This part holds the motor that turns a force-feedback arm on its base. With the base plate below, as in assembly, the motor stands shaft down and winds a rope on a drum in front of it.

Datum: motor axis, and the plane of the pillar tops.

1. Two pillars, 15.9 mm thick, with M6 threads: 6 mm behind the axis, 30 mm to each side.
2. Motor: 40 mm diameter, face 4 mm above the pillar tops, 15 mm pilot, four M3 threads on a 22 mm circle.
3. Below, in the pillar-top plane, a bearing bridge with two M4 threads: 16.5 mm behind the axis, 18 mm to each side. Its screws come from above.
4. Rope pull: up to 175 N, 43 mm below the motor's face.
5. Room from the axis: 21 mm in front, 37 mm behind, 44 mm to each side.
6. Dry, under a cover. 40 a year.

Motor, bridge and pillars must hold their places against a pull that acts well below them. One milled 6061 plate joins all three, so the bridge stands square to the motor through a single part. Sideways the plate doesn't set the bridge, as its 4.5 mm holes leave the M4 screws 0.25 mm each way. The bearing centres the bridge on the shaft; then its screws are tightened, before the rope is tensioned.

The plate is 8 mm thick at pillars and bridge screws. Under the motor a 41 mm recess leaves 4 mm, which puts the motor's face at the required height and keeps its M3 screws short. The 15 mm pilot hole is reamed, as it centres the motor. The recess is open toward the drum, because the outline there is only the motor's own 20 mm radius.

A sideways pull of 175 N, 39 mm below the pillar tops, makes 6.8 N m. Across pillars 60 mm apart that is 114 N up on one and down on the other. A pull toward the drum is harder on the screws, as both pillars stand in one row: the plate then lifts in front and tips over the rear edges of their ends, about 7.5 mm from the screws. The same 6.8 N m makes 6.8 / (2 x 0.0075) = 453 N a screw, still little beside the 5 kN or so with which a tightened M6 screw clamps.

The outline wraps the screw places and the motor. It measures 80 mm across and ends 20 mm in front of the axis and 22.5 mm behind it.

The model, in OpenSCAD:

```openscad
// Motor plate, with the shaft down. x and y count from the drum's axis, z from the base plate's underside: the motor's axis is at x = -142, y = 0, the pillar tops are at z = 99.5, and the drum lies toward +x.

$fn = 96;

MOTOR_D = 40;
MOTOR_PILOT = 15;
MOTOR_BOLT_R = 11;
MOTOR_FLANGE = 4;
TURRET_OVERHANG = 30;  // together with ROPE_Z, the distance from the motor's face down to the rope
BRIDGE_FOOT = 11;
BRIDGE_BOLT_X = 18;
BRIDGE_BOLT_Y = 16.5;
ROPE_Z = 13;
RIM_FOOT = 51;
RIM_TOP = 70;
TURRET_ROPE_Z = (RIM_FOOT + RIM_TOP) / 2;
TURRET_MOTOR_X = -142;
TURRET_MOTOR_Z = TURRET_ROPE_Z + ROPE_Z + TURRET_OVERHANG;
PILLARS = [[-148, -30], [-148, 30]];
CLEARANCE_M3 = 3.4;
CLEARANCE_M4 = 4.5;
CLEARANCE_M6 = 6.6;
BRIDGE_BOLTS = [for (side = [-1, 1]) [TURRET_MOTOR_X - BRIDGE_BOLT_Y, side * BRIDGE_BOLT_X]];
eps = 0.01;


module disc(at, d) {
    translate(at) circle(d = d);
}


module outline() {
    hull() {
        for (p = PILLARS) disc(p, 20);
        disc([TURRET_MOTOR_X, 0], MOTOR_D);
        for (p = BRIDGE_BOLTS) disc(p, BRIDGE_FOOT + 1);
    }
}


// Pilot and screw holes for a main motor.
module motor_holes() {
    translate([TURRET_MOTOR_X, 0]) {
        circle(d = MOTOR_PILOT);
        for (k = [0:3])
            rotate(45 + 90 * k) disc([MOTOR_BOLT_R, 0], CLEARANCE_M3);
    }
}


// Recess for the motor, open toward the drum.
module motor_recess() {
    disc([TURRET_MOTOR_X, 0], MOTOR_D + 1);
    translate([TURRET_MOTOR_X, -(MOTOR_D + 1) / 2])
        square([-TURRET_MOTOR_X, MOTOR_D + 1]);
}


difference() {
    translate([0, 0, TURRET_MOTOR_Z - MOTOR_FLANGE])
        linear_extrude(2 * MOTOR_FLANGE)
            difference() {
                outline();
                motor_holes();
                for (p = PILLARS) disc(p, CLEARANCE_M6);
                for (p = BRIDGE_BOLTS) disc(p, CLEARANCE_M4);
            }
    translate([0, 0, TURRET_MOTOR_Z])
        linear_extrude(MOTOR_FLANGE + eps)
            motor_recess();
}
```
